A hand tile cutter guides its carriage on two parallel rails, and this is one of them. Its ends are pressed into blind sockets whose floors are 539 mm apart; each socket is 13.85 mm in diameter over its last 4.3 mm and widens to 14.3 mm at the mouth, and the mouths are 524 mm apart. Between them run the carriage's aluminium bores, 14 mm H7, which need about 0.1 mm of play and a hard, smooth surface that stands damp and tile dust. Scoring pulls the rail up at mid-span with 393 N, and a careless push with an estimated 670 N, which must not leave it bent. It may weigh no more than 0.5 kg, and 100,000 are needed a year.

One outside diameter has to slide in 14 mm bores and grip in 13.85 mm sockets. Stock 14 x 3 mm cold-drawn C45 tube is sawn to 539 mm and ground to 13.88 mm. Then 10 µm of chrome brings it to 13.90 mm: 0.10 mm loose in the carriage and 0.05 mm tight in the sockets. The chrome also gives the hard, rust-resistant surface.

With 670 N at mid-span the stress is 670 x 524 / 4 / 234 = 375 MPa, against a yield of 500 MPa. Under 393 N the rail bows 3.5 mm. A solid bar would be only 12% stiffer and weigh 0.64 kg, over the limit; the tube weighs 0.43 kg. A 0.4 mm chamfer on each end helps it into the socket.

The model, in FreeCAD:

```python
"""Rail."""

import FreeCAD as App
import Part
from FreeCAD import Vector

BORE = 14
RAIL_WALL = 3
RAIL_PLAY = 0.12
RAIL_CHAMFER = 0.4
SUPPORT_X = 262
SOCKET_DEPTH = 7.5
RAIL_D, RAIL_L = BORE - RAIL_PLAY, 2 * (SUPPORT_X + SOCKET_DEPTH)

origin = Vector(0, 0, 0)
x_axis = Vector(1, 0, 0)

# One half of the tube, chamfered around its outer end
half = Part.makeCylinder(RAIL_D / 2, RAIL_L / 2, origin, x_axis)
end_edges = [e for e in half.Edges if e.BoundBox.XMin > RAIL_L / 2 - 0.1]
half = half.makeChamfer(RAIL_CHAMFER, end_edges)
half = half.cut(Part.makeCylinder(BORE / 2 - RAIL_WALL, RAIL_L / 2, origin, x_axis))

rail = half.fuse(half.mirror(origin, x_axis))

result = rail
Part.show(result)
```
